A small training robot has a bolted frame of 30 mm square aluminium tubes, and this part ties two of them where they meet at a right angle. Each tube face has an 8 mm hole ringed by eight M3 holes on a 16 mm circle, its centre 15 mm from the inner corner line of the joint and in the middle of the face. Nothing may stand out beyond the 30 mm faces sideways. A scrubbing wheel twists the joint by up to 3 N m in the plane of one face, where two M3 cap screws 16 mm apart hold. Trainees undo these joints every term, indoors. Six go into each robot, 600 a year.

The joint needs a stiff right angle with the tubes' hole pattern in both legs. I saw it from 30 x 30 x 2 mm extruded angle in 6063-T6, drill it and anodise it.

Extruded angle has a sharp inner corner, which matters here. The nearest hole lies 7 mm from the outer corner, so a 5.5 mm screw head ends 4.25 mm from it and 2.25 from the other leg. Bent sheet with a 2 mm inner radius would leave 0.25.

The twist puts 3 N m/16 mm = 190 N on a screw. In a 2 mm leg that is 190/(3 x 2) = 32 MPa of bearing stress, which is low.

A length of 28 mm stays inside the tube's face and leaves 4.3 mm of metal outside the holes. Both legs are alike and carry the full pattern, so the bracket can't be fitted the wrong way round, and one part serves all six corners.

The part in build123d (millimetres):

```python
"""Corner bracket."""

from build123d import *

TUBE = 30
ROSE_BORE = 8
ROSE_R = 8
CLEAR = 3.4  # clearance hole for M3
HALF = TUBE / 2
SHEET = 2
CORNER_W = 28
X = Vector(1, 0, 0)
Y = Vector(0, 1, 0)


def rosette(points, hole=CLEAR, turn=0):
    """An 8 mm bore ringed by eight screw holes, at each point."""
    with BuildSketch() as sketch:
        with Locations(*points):
            Circle(ROSE_BORE / 2)
            with PolarLocations(ROSE_R, 8, turn):
                Circle(hole / 2)
    return sketch.sketch


def angle_section(a, b, t, radius=0):
    """Legs a along x and b along y, the outer corner at the origin; with a radius, it is bent from sheet."""
    with BuildSketch() as sketch:
        Polygon((0, 0), (a, 0), (a, t), (t, t), (t, b), (0, b), align=None)
        if radius:
            fillet(sketch.vertices().sort_by_distance((0, 0))[0], radius + t)
            fillet(sketch.vertices().sort_by_distance((t, t))[0], radius)
    return sketch.sketch


ON_X_LEG = Plane((0, 0, 0), x_dir=X, z_dir=Y)  # sketch x runs out along the leg
ON_Y_LEG = Plane((0, 0, 0), x_dir=Y, z_dir=X)

with BuildPart() as bracket:
    extrude(angle_section(TUBE, TUBE, SHEET), CORNER_W / 2, both=True)
    for leg in (ON_X_LEG, ON_Y_LEG):
        extrude(leg * rosette([(HALF, 0)]), SHEET, mode=Mode.SUBTRACT)

result = bracket.part
```
